- Keeps a screwdriver bit in its holder, yet lets it spin there at up to 2,500 rpm.
- Datum: the bit's rear end.
- The bit is a hexagon, 7.2 mm over its corners. The corners are notched 8 mm from the datum, to a 6.7 mm diameter with a 1 mm radius.
- The holder's bore is 7.35 mm. Its groove, 8.3 mm across and 0.6 mm wide, is also centred at 8 mm; the bore's mouth is at 12.2 mm.
- The part goes in through that mouth. Bits are pushed in and pulled out by hand or with pliers.
- With no bit in place, it must keep back a loose 7 mm ball.
- Greased, with some gypsum dust.
- 100,000 a year.

An open turn of spring wire can shrink to pass the bore and spread to pass the bit. I bend it from 0.5 mm wire, 6.85 mm inside. That is 0.15 mm over the notches' root, so the bit turns freely, and it is too small for the 7 mm ball.

To let the corners by, the ring must open to 7.2 mm inside and 8.2 mm outside, and the groove allows 8.3. Wire of 0.6 mm would need 8.4 and jam the bit.

At rest the middle of the wire lies on the 7.35 mm bore wall. Half of it sits in the groove, so the groove's edge can't wedge under it.

The ring covers 330 degrees. Squeezed through the bore its gap shrinks by about 1.6 mm and stays open by 0.35 mm. The wire is strained by 0.25 × (1/3.425 - 1/3.675), or 0.5%.

The part in FreeCAD (millimetres):

```python
"""Bit ring. The origin is the ring's centre, 8 mm forward of the bit's rear end; Z is the bit's axis."""

import FreeCAD as App
import Part
from FreeCAD import Vector

BIT_RING_WIRE, BIT_RING_ID, BIT_RING_ARC = 0.5, 6.85, 330  # half of the wire lies in the groove, so that the groove's edge can't wedge it

section = Part.Circle(Vector((BIT_RING_ID + BIT_RING_WIRE) / 2, 0, 0), Vector(0, -1, 0), BIT_RING_WIRE / 2)
ring = Part.Face(Part.Wire(section.toShape())).revolve(Vector(0, 0, 0), Vector(0, 0, 1), BIT_RING_ARC)

result = ring
Part.show(result)
```
